- Part: the cover that keeps leaked samples off the motor in the floor of a refrigerated centrifuge's chamber. It comes off for cleaning.
- Datum: the motor's axis, and its flat top face as z = 0.
- Motor: a neck of 39 mm radius rises to z = +8. Four M4 holes lie at 46 mm radius, 90° apart.
- Rubber boot: its inner flange, 2 mm thick, reaches from 56 to 77 mm radius, the outer 4 mm past the motor's flat top, and must be squeezed by about a fifth. Outside that the boot falls to z = -1 and ends at 125 mm radius.
- Chamber floor: z = -3. It is fixed, while the motor sways on rubber mounts.
- Swinging buckets pass at z = +9.
- Wetted by spills, water and ethanol.
- Quantity: 2,500 a year.

Spills must run off onto the chamber floor, and the boot must be clamped evenly. The cover is one disc, turned from 304 stainless steel, which suits water and ethanol. It weighs 1.05 kg. It carries more of the motor's heat into the cold chamber than polypropylene, but far less than aluminium would.

Inside 52 mm radius it sits hard on the motor, where its four screws are. From 55 to 59 mm its underside is raised by 1.6 mm. That leaves 1.6 mm for the 2 mm boot flange, a squeeze of 0.4 mm. From there to 80 mm it is raised by 2.1 mm, 0.1 mm clear of the flange.

So only a 3 mm ring of the boot is squeezed, 1,080 mm². Allowing 1.5 MPa, since rubber that can't slip is stiffer, it pushes back with 1.6 kN, 11.5 mm outside the screws. Even if the 5.4 mm thick ring on the hard seat took all of that, it would tilt by 0.004 rad. That lifts the cover by 0.05 mm at the boot, and bowing between the screws adds up to 0.02 mm. The squeeze stays above 0.3 mm all round. The stress stays under 100 MPa, and the steel yields above 200 MPa.

A 2.5 mm polypropylene disc that squeezes the whole flange is too weak. At about 0.7 MPa for rubber of 60 Shore A, the 6,900 mm² of flange on the motor's flat top push back with 4.8 kN, 13 mm outside the hard seat. That means about 180 MPa in the 2.5 mm wall, and polypropylene yields near 30 MPa. Such a cover bows up between the screws, and the boot is not clamped evenly.

The rim reaches 128 mm radius, 3 mm past the boot, so drips land on the floor beyond it. It stays 1 mm above the boot and 3 mm above the floor, which leaves the motor free to sway. The cover's highest edge is at 5.5 mm and its screws' heads end below 8 mm, under the buckets' 9 mm.

The top falls all the way out, from 5.5 mm at the neck to 5 mm at 80 mm radius and 2 mm at the rim, so that spills run off. With an even wall, the raised band over the boot would hold a puddle 1.6 mm deep round the neck, which could creep under the cover. The centre hole clears the neck by 0.3 mm all round, and the neck stands 2.5 mm above the cover there. That gap is not a seal, so it needs a spill test.

The cover is 5.4 mm thick at its screws, and their heads sit on top, since sunk heads would leave wells. Whoever chooses the screws is asked for M4 x 12 button heads instead of M4 x 10. They reach 6.6 mm into the motor, where M4 x 10 would reach only 4.6 mm.

The part in FreeCAD (millimetres):

```python
"""Motor cover. Here the motor's flat top lies at z = 108, not 0."""

import FreeCAD as App
import Part
from FreeCAD import Vector
from math import cos, radians, sin


def polar(r, angle):
    return r * cos(radians(angle)), r * sin(radians(angle))


BOWL_HOLE = 119
MOTOR_D = 150
MOTOR_Z = (26, 108)
COVER_TOP = (5.5, 5, 2.5, 2)  # heights over the motor's flat top, from the neck to the rim: always falling, so that spills run off
MOTOR_NECK, CAP_SCREWS = (39, 116), [polar(46, a) for a in (45, 135, 225, 315)]  # neck: radius, top


def turned(points):
    """A solid of revolution about z through points (radius, z)."""
    corners = [Vector(r, 0, z) for r, z in points]
    face = Part.Face(Part.makePolygon(corners + corners[:1]))
    return face.revolve(Vector(0, 0, 0), Vector(0, 0, 1), 360)


def cover_section():
    """The motor cover's section, from a hole that clears the motor's neck to a rim beyond the boot."""
    z, hole, band, rim = MOTOR_Z[1], MOTOR_NECK[0] + 0.3, MOTOR_D / 2 + 5, BOWL_HOLE + 9
    under = [(hole, z), (52, z), (55, z + 1.6), (59, z + 1.6), (59, z + 2.1), (band, z + 2.1), (100, z), (rim, z)]  # squeezes the boot only inside 59
    top = [(r, z + height) for r, height in zip((hole, band, 100, rim), COVER_TOP)]
    return under + top[::-1]


cover = turned(cover_section())
cover = cover.cut([Part.makeCylinder(4.5 / 2, COVER_TOP[0], Vector(x, y, MOTOR_Z[1])) for x, y in CAP_SCREWS])

result = cover
Part.show(result)
```
